- Carries a floor robot's brush roller and its gearbox, follows the floor, and leads the dirt to the dust bin.
- Datum: robot centre on the floor; nose -y, left +x; mm.
- Pivot: 5.25 wide saddles at y = 5, z = 42, |x| = 28 to 30.6. Swing 8 degrees up, 2.45 down, where the chassis must hold it.
- Roller: axis y = -28, z = 19.5; sweeps 41.3 across, x = -65 to 65. Its bearing block, 16 by 15, reaches x = -77. Its square drive end reaches x = 73, inside the gearbox, so roller and block move 5.9 to the right before they drop out.
- Gearbox: flat face at x = 69.5, a 21.5 spigot on the roller's axis, 2.2 screws at (y, z) = (-56.7, 17.4) and (-26.9, 48.2). Roller stall: 0.32 N m.
- Bin: inlet 50 by 16 at x = 0, z = 42, in a wall at y = 19; foam between.
- Guard below, top at z = 6: hooks 9 wide at x = ±48, y = -52.4 and -3.6, catching at z = 17.
- Chassis opening: x = -88 to 87, y = -62.6 to 0.3; floor top z = 12.
- Hair, grit, damp. 100,000 a year.

Hood, duct, pivot and gearbox seat must keep their places to each other, so they are one moulding. PA6-GF30 is stiff enough for 2 mm walls and wears well at the trunnions.

The hood's bore is 42 mm, which clears the roller by about 0.35 mm all round and keeps the air close to the brush. A pocket at the right end takes the bearing block, and leaves 7 mm beyond it for drawing the roller out of the gearbox.

The duct leaves the hood's top and ends at y = 15 in a 50 by 16 mm mouth. The 5 mm trunnions lie at the mouth's own height, so it moves less than 2 mm as the deck swings, and foam in the 4 mm gap can seal it.

The gearbox's spigot centres in the end wall, and its two lugs stand 28.7 mm from the axis. At stall each screw takes 0.32 / (2 × 0.0287) = 5.6 N.

Ledges at z = 15 to 17 take the guard's hooks. A front tab reaches over the chassis' edge to y = -65.3, and the deck hangs by it when the robot is lifted. Slides draw the mouth and the gearbox face.

CAD program (FreeCAD, mm):

```python
"""Brush deck."""

import math
import FreeCAD as App
import Part
from FreeCAD import Vector

DRAFT = 0.6  # degrees, on moulded walls
SLOPE = math.tan(math.radians(DRAFT))
WALL = 2
COVE = 0.9  # in the inside corners between walls: half their thickness
SMALL = 2.2  # thread-forming screws


def polar(r, degrees, centre=(0, 0)):
    return (centre[0] + r * math.cos(math.radians(degrees)), centre[1] + r * math.sin(math.radians(degrees)))


def bearing_of(a, b):
    return math.degrees(math.atan2(b[1] - a[1], b[0] - a[0]))


def rect(x0, x1, y0, y1, z, r=0):
    """The outline of a rectangle at height z, with corners of radius r."""
    if not r:
        return Part.makePolygon([Vector(x0, y0, z), Vector(x1, y0, z), Vector(x1, y1, z), Vector(x0, y1, z), Vector(x0, y0, z)])
    up = Vector(0, 0, 1)
    return Part.Wire([
        Part.makeLine(Vector(x0 + r, y0, z), Vector(x1 - r, y0, z)),
        Part.makeCircle(r, Vector(x1 - r, y0 + r, z), up, 270, 360),
        Part.makeLine(Vector(x1, y0 + r, z), Vector(x1, y1 - r, z)),
        Part.makeCircle(r, Vector(x1 - r, y1 - r, z), up, 0, 90),
        Part.makeLine(Vector(x1 - r, y1, z), Vector(x0 + r, y1, z)),
        Part.makeCircle(r, Vector(x0 + r, y1 - r, z), up, 90, 180),
        Part.makeLine(Vector(x0, y1 - r, z), Vector(x0, y0 + r, z)),
        Part.makeCircle(r, Vector(x0 + r, y0 + r, z), up, 180, 270),
    ])


def drafted(x0, x1, y0, y1, start, end, r=0):
    """A rectangle, extruded from one height to another and narrowing on the way."""
    inset = abs(end - start) * SLOPE
    last = rect(x0 + inset, x1 - inset, y0 + inset, y1 - inset, end, r - inset if r else 0)
    return Part.makeLoft([rect(x0, x1, y0, y1, start, r), last], True, True)


def dished(x0, x1, y0, y1, start, end, r):
    """A drafted body whose end has rounded edges."""
    body = drafted(x0, x1, y0, y1, start, end, r)
    return body.makeFillet(COVE, [e for e in body.Edges if abs(e.CenterOfMass.z - end) < 0.001])


def plate(x0, x1, y0, y1, start, end):
    """Like drafted, but without draft."""
    return Part.makeBox(x1 - x0, y1 - y0, end - start, Vector(x0, y0, start))


def saddle(centre, d, mouth, x, slope=0.02):
    """A round-ended notch in y and z, with draft, open toward the height of its mouth."""
    lean = math.degrees(math.asin(slope))
    low = (centre[0], mouth)
    wide = d / 2 + slope * abs(mouth - centre[1])
    points = [polar(d / 2, 180 - lean, centre), polar(wide, 180 - lean, low), polar(wide, lean, low), polar(d / 2, lean, centre)]
    points = [Vector(x, *p) for p in points]
    arc = Part.Arc(points[-1], Vector(x, centre[0], centre[1] + d / 2), points[0]).toShape()
    return Part.Face(Part.Wire([arc] + Part.makePolygon(points).Edges))


def side_pin(d, centre, start, depth):
    """A drafted round core, running toward -x."""
    return Part.makeCone(d / 2, d / 2 - depth * SLOPE, depth, Vector(start, *centre), Vector(-1, 0, 0))


ROLLER_Y = -28
ROLLER_Z = 19.5
ROLLER_STAGES = ((0.6, 12, 54), (0.8, 19, 29))
MID_U = ROLLER_STAGES[1][0] * sum(ROLLER_STAGES[1][1:]) / 2
DRIVE_ANGLE = 136
DRIVE_X = 69.5
DRIVE_SPIGOT = 21.5
DRIVE_SCREWS = [(MID_U, 21.4), (MID_U, -21.4)]
HOOD_R = 21
HOOD_X = -71.5
HOOD_LOW = 6
LEDGE_Z = 15
POCKET_X = -84
DECK_PIVOT = (5, 42)
MOUTH_W = 50
MOUTH_H = 16
MOUTH_Y = 15
DECK_TAB = -65.3
MOUTH_PAD = 1.1
GUARD_HOOKS = (-48, 48)


def on_drive(point):
    """y and z of a point of the roller's gearbox."""
    return polar(math.hypot(*point), bearing_of((0, 0), point) + DRIVE_ANGLE, (ROLLER_Y, ROLLER_Z))


def tunnel(r, low, x0, x1, cove=0):
    """The roller's hood: a half round on drafted walls, with drafted ends."""
    body = saddle((ROLLER_Y, ROLLER_Z), 2 * r, -20, x0 - 1).extrude(Vector(x1 - x0 + 2, 0, 0))
    body = body.common(drafted(x0, x1, -80, 20, low, 60))
    if cove:
        body = body.makeFillet(cove, [e for e in body.Edges if e.BoundBox.XLength < 1 and e.CenterOfMass.z > low + 1])
    return body


def mouth_pin():
    w, h = MOUTH_W / 2 + 0.2, MOUTH_H / 2 + 0.2
    pin = drafted(-w, w, DECK_PIVOT[1] - h, DECK_PIVOT[1] + h, -MOUTH_Y - 1, 9, 3)
    # sketched in x and z; its height runs toward -y
    return pin.transformed(App.Placement(Vector(), App.Rotation(Vector(1, 0, 0), 90)).toMatrix())


def drive_pins():
    """Cores from the gearbox's side: its spigot and its two screws."""
    spigot = side_pin(DRIVE_SPIGOT + 0.2, (ROLLER_Y, ROLLER_Z), DRIVE_X, 3.5)
    return [spigot] + [side_pin(0.8 * SMALL + 0.1, on_drive(p), DRIVE_X, 6.5) for p in DRIVE_SCREWS]


outer, z, side = HOOD_R + WALL, DECK_PIVOT[1], MOUTH_W / 2 + 2.4
front, rear = ROLLER_Y - outer - 0.1, ROLLER_Y + outer + 0.1


def on_hood(edge):
    """Whether the middle of an edge lies on the round of the hood, beside the throat."""
    p = edge.valueAt((edge.FirstParameter + edge.LastParameter) / 2)
    return abs(p.x) <= side and p.z > 25 and abs(math.hypot(p.y - ROLLER_Y, p.z - ROLLER_Z) - outer) < 0.01


part = tunnel(outer, LEDGE_Z, HOOD_X - WALL, DRIVE_X + 2)
# the throat's root
part = part.fuse(drafted(-side, side, ROLLER_Y - 10, rear - 4, 25, z + 10.3, 2)).removeSplitter()
part = part.makeFillet(COVE, [e for e in part.Edges if on_hood(e)])
bodies = [
    drafted(HOOD_X - WALL, DRIVE_X + 2, front, rear, LEDGE_Z, HOOD_LOW),
    drafted(POCKET_X - WALL, HOOD_X, ROLLER_Y - 10.2, ROLLER_Y + 10.2, LEDGE_Z, HOOD_LOW),
    drafted(POCKET_X - WALL, HOOD_X, ROLLER_Y - 10.2, ROLLER_Y + 10.2, LEDGE_Z, ROLLER_Z + 9.6),
]
# ledges for the guard's hooks, and the tab that the deck hangs by when the robot is lifted
bodies += [plate(x - 6, x + 6, front - 1.2, rear + 1.2, LEDGE_Z, LEDGE_Z + WALL) for x in GUARD_HOOKS]
bodies.append(plate(-5, 5, DECK_TAB, front + 1, LEDGE_Z, LEDGE_Z + WALL))
# throat, mouth and trunnions
bodies.append(drafted(-side, side, ROLLER_Y - 10, rear - 0.2, 25, z + 10.3, 2))
pad = [(rear - 1.5, HOOD_LOW), (rear + MOUTH_PAD - SLOPE * (z - 10 - HOOD_LOW), HOOD_LOW), (rear + MOUTH_PAD, z - 10), (rear - 1.5, z - 10)]
pad = Part.Face(Part.makePolygon([Vector(-side - 1.5, *p) for p in pad + pad[:1]]))
bodies.append(pad.extrude(Vector(2 * side + 3, 0, 0)))
bodies.append(plate(-side, side, rear - 1.5, rear + 2 * MOUTH_PAD, z - 10, z))
for end in (z + 10.3, z - 10.3):
    bodies.append(drafted(-side, side, rear - 1.5, MOUTH_Y, z, end))
for body in bodies:
    part = part.fuse(body).removeSplitter()
roots = ((0, rear + MOUTH_PAD, z - 10.3), (HOOD_X - WALL, ROLLER_Y, ROLLER_Z + 9.6))  # under the mouth, and over the bearing block's pocket
part = part.makeFillet(COVE, [min(part.Edges, key=lambda e: e.distToShape(Part.Vertex(*root))[0]) for root in roots])
part = part.fuse(Part.makeCylinder(2.5, 63, Vector(-31.5, *DECK_PIVOT), Vector(1, 0, 0))).removeSplitter()
# lugs for the gearbox
for y, height in map(on_drive, DRIVE_SCREWS):
    lug = drafted(DRIVE_X - 7.5, DRIVE_X + 2, y - 2.6, y + 2.6 if height > 30 else front + 1, LEDGE_Z if height < 30 else 38, height + 2.6)
    part = part.fuse(lug).removeSplitter()
cores = [
    plate(DRIVE_X, DRIVE_X + 5, -80, 20, 0, 60),
    tunnel(HOOD_R, HOOD_LOW - 1, HOOD_X, DRIVE_X - 1.8, COVE),
    dished(-MOUTH_W / 2 - 0.4, MOUTH_W / 2 + 0.4, ROLLER_Y - 8, rear - 2.1, ROLLER_Z, z + 8.3, 1.4),
    dished(POCKET_X, HOOD_X + 3, ROLLER_Y - 8.2, ROLLER_Y + 8.2, HOOD_LOW - 1, ROLLER_Z + 7.6, 1.4),
    mouth_pin(),
    *drive_pins(),
]
for core in cores:
    part = part.cut(core)

result = part.removeSplitter()
Part.show(result)
```
